- Bearing for one side of the wrist of an artificial hand: the palm's nylon ear swings 45° on it, dry.
- Datum: outer face of the forearm shell's ear, which is printed plastic and 3.5 mm thick at the pivot.
- A steel pin, 4.9 mm in diameter, stands out of that face and ends at 6.8 mm. Its head lies behind the ear.
- The palm's ear runs from 1.75 to 6.8 mm and has a 7.1 mm bore.
- A 9 mm cap closes the end. An M3 screw in the pin draws it inward with about 500 N. The cap must not pinch the swinging ear.
- The joint carries 60 N across the axis, and some tilting.
- Sweat and rain; 5 a year.

The screw's 500 N has to reach the plastic ear without crushing it and without clamping the palm. The bush does this as a distance piece. It is 7.2 mm long, so the cap stops 0.4 mm clear of the swinging ear and 0.4 mm beyond the pin's end.

A plain tube of this bore would press on 17 mm² of plastic with 29 MPa. A 12 mm flange spreads the force over 93 mm², or about 5 MPa, and takes the tilting on its face. At 1.5 mm thick it leaves 0.25 mm to the palm's ear.

The running diameter is 6.85 mm, a loose fit in the 7.1 mm bore. The load gives 60 / (6.85 × 5) ≈ 1.8 MPa, light for nylon on brass without grease.

Brass C360 cuts cleanly and doesn't rust. Flange, barrel and the 5 mm bore are turned from bar, with a 0.3 mm chamfer to lead the palm's ear on.

CAD program (FreeCAD, mm):

```python
"""Wrist bush."""

import FreeCAD as App
import Part
from FreeCAD import Vector

PIN_BORE = 5
LEAD_IN = 0.3
EAR_OUT = 33.5
CAP_SEAT = 40.7
BUSH_D = 6.85
FLANGE_D, FLANGE_T = 12, 1.5
length = CAP_SEAT - EAR_OUT

flange = Part.makeCylinder(FLANGE_D / 2, FLANGE_T)
bush = Part.makeCylinder(BUSH_D / 2, length)
part = flange.fuse(bush).removeSplitter()

top_edge = [e for e in part.Edges if e.CenterOfMass.z > length - 0.01]
part = part.makeChamfer(LEAD_IN, top_edge)

bore = Part.makeCylinder(PIN_BORE / 2, length + 2, Vector(0, 0, -1))
result = part.cut(bore)
Part.show(result)
```
